Two brackets hang the column of an ampoule lift on the arms of its frame. Each one stands out level from a vertical steel strap and rests on top of an arm.
- Strap: 54 mm wide, 5 mm thick, of weldable steel. The bracket is fixed to its face for good.
- Arm: a 50 mm square steel tube that runs past the strap, with its near side in line with the strap's face. One upright M10 bolt goes through bracket and arm, 37 mm from the strap's face and in line with the strap's middle.
- The lift is plumbed to the furnace on these bolts before they are tightened, so they need some play.
- If the ampoule jams, the lift may push up or down with 2,100 N, shared by both brackets. Tipping adds a level pull of 1,790 N on one.
- 24 a year.

This is a plain plate in bending, so I cut it by laser from 6 mm S235, which welds to the strap.

A downward load presses it on the arm and hardly bends it. The upward one counts: the bolt holds the lug down 37 mm from the weld. At the root that gives 1,050 N × 37 mm / 276 mm³ = 141 MPa. The level pull adds 1,790 N / 276 mm² = 6 MPa. The steel yields at 235 MPa.

The lug is 46 mm wide, so the strap shows 4 mm on each side for the weld. Weld it along the top and both sides only: the arm starts right at the strap's face, and a bead underneath would hold the lug off it. Under the upward load the lug's lower edge bears on the strap, and the top bead pulls with about 1,050 N × 37 mm / 6 mm = 6,475 N. The level pull adds up to 1,790 N, together 8,265 N. In 46 mm of 4 mm fillet, 2.8 mm thick at the throat, that is 64 MPa. The lug is 50 mm long and covers the arm's full width. That leaves 7.5 mm of steel between the bolt hole and the free end.

The hole is 11 mm, which lets the lift shift 0.5 mm each way on the M10 bolt while it is plumbed.

CAD program (CadQuery, mm):

```python
"""Strap lug. The origin is on the bolt's axis, at the upper face; the edge at y = -37 is welded to the strap."""

import cadquery as cq

M3 = 3
M4 = 4
M5 = 5
M6 = 6
M8 = 8
M10 = 10
M12 = 12
M16 = 16
M25 = 25
CLEAR = {M3: 3.4, M4: 4.5, M5: 5.5, M6: 6.6, M8: 9, M10: 11, M12: 12.2, M16: 16.2, M25: 25.2}  # holes for screws, lamps and glands
TUBE = 50
ARM_BOLT_OUT = 12
LUG_T = 6
STRAP_LUG_W = 46

lug = (
    cq.Workplane("XY")
    .pushPoints([(0, -ARM_BOLT_OUT)])
    .rect(STRAP_LUG_W, TUBE)
    .extrude(-LUG_T)
    .pushPoints([(0, 0)])
    .hole(CLEAR[M10])
)

result = lug
```
